This part carries the sealing crest of a metal-gasket face seal and is welded to a body behind it. Take the crest as datum. It presses a 19.8 x 11.2 x 0.7 mm gasket on a 14.5 mm circle and must not turn on it.

A loose nut, 22.4 mm long, pulls the part forward. Its inner floor faces the gasket 5.1 mm behind the crest. Its bore measures 20.4 mm before that floor and 15.5 mm through it, ending 8.2 mm behind the crest. Helium from a hole in the nut must reach the gasket's edge.

The body has a 10.2 mm bore and a 14.9 mm weld face, with a hexagon starting 5.3 mm beyond. Drawn back, the nut's mouth must be at least 3 mm behind the crest. Expect 240 bar, high vacuum, 315 °C and 4 kN of gas load plus the gasket's pressing load. Yearly need: 10,000.

Drawing the nut back 3 mm past the crest needs 3 + 22.4 − 5.3 = 20.1 mm from crest to weld. I make it 21 mm.

It is turned from strain-hardened 316L round bar: a grade that welds without filler, in a temper that lets the bead coin a gasket. The bead has a 1 mm radius and stands 0.5 mm proud. It is cut last, together with the bore, and never gripped; then the part is electropolished.

The flange is 20.1 mm across and ends 5.1 mm back, where the nut's floor pulls on it. The head in front is 18.8 mm, leaving a 0.8 mm gap for helium. A 15.2 mm journal guides the nut with 0.3 mm of play, then the shank drops to 14.3 mm so that the nut slides freely. At 240 bar the shank carries √3 × 24 × 14.3² / (14.3² − 10.2²) = 85 MPa. A lip rises to 14.9 mm at the weld to supply metal.

The part in CadQuery (millimetres):

```python
"""Gland."""

from math import acos, cos, radians, sin, tan
import cadquery as cq

BORE = 10.2  # gas passage of the 1/2 in face seal
EDGE = 0.2  # broken edges
BEAD_D, BEAD_R, BEAD_H = 14.5, 1, 0.5  # on the crest circle of the standard 1/2 in face seal
HEAD_D, BORE_CHAMFER = 18.8, 0.5
FLANGE_D, HEAD_L, FLANGE_END = 20.1, 3.3, 5.1  # the nut pulls on this flange
JOURNAL_D, JOURNAL_END = 15.2, 8.2
SHANK_D, GLAND_L = 14.3, 21
WELD_D, WELD_R = 14.9, 3.5  # raised lips, half on each piece, fused without filler


def taper(large_d, small_d, angle):
    """Length of a cone between two diameters, at an angle to the axis."""
    return (large_d - small_d) / 2 / tan(radians(angle))


def weld_point(angle):
    """Point of the weld lip's arc, at an angle below the end face."""
    return WELD_D / 2 - WELD_R + WELD_R * cos(angle), GLAND_L - WELD_R * sin(angle)


# angle at which the weld lip rises from the shank
WELD_ANGLE = acos((SHANK_D / 2 - (WELD_D / 2 - WELD_R)) / WELD_R)

bead = (
    cq.Workplane("XZ")
    .moveTo(BEAD_D / 2, BEAD_R)
    .circle(BEAD_R)
    .revolve(360, (0, 0, 0), (0, 1, 0))
)

gland = (
    cq.Workplane("XZ")
    .moveTo(BORE / 2 + BORE_CHAMFER, BEAD_H)
    # head
    .lineTo(HEAD_D / 2 - EDGE, BEAD_H)
    .lineTo(HEAD_D / 2, BEAD_H + EDGE)
    .lineTo(HEAD_D / 2, HEAD_L)
    # flange
    .lineTo(FLANGE_D / 2 - EDGE, HEAD_L)
    .lineTo(FLANGE_D / 2, HEAD_L + EDGE)
    .lineTo(FLANGE_D / 2, FLANGE_END - EDGE)
    .lineTo(FLANGE_D / 2 - EDGE, FLANGE_END)
    # journal and shank
    .lineTo(JOURNAL_D / 2, FLANGE_END)
    .lineTo(JOURNAL_D / 2, JOURNAL_END)
    .lineTo(SHANK_D / 2, JOURNAL_END + taper(JOURNAL_D, SHANK_D, 45))
    .lineTo(*weld_point(WELD_ANGLE))
    # weld lip
    .threePointArc(weld_point(WELD_ANGLE / 2), weld_point(0))
    # bore
    .lineTo(BORE / 2, GLAND_L)
    .lineTo(BORE / 2, BEAD_H + BORE_CHAMFER)
    .close()
    .revolve(360, (0, 0, 0), (0, 1, 0))
    .union(bead)
)

result = gland
```
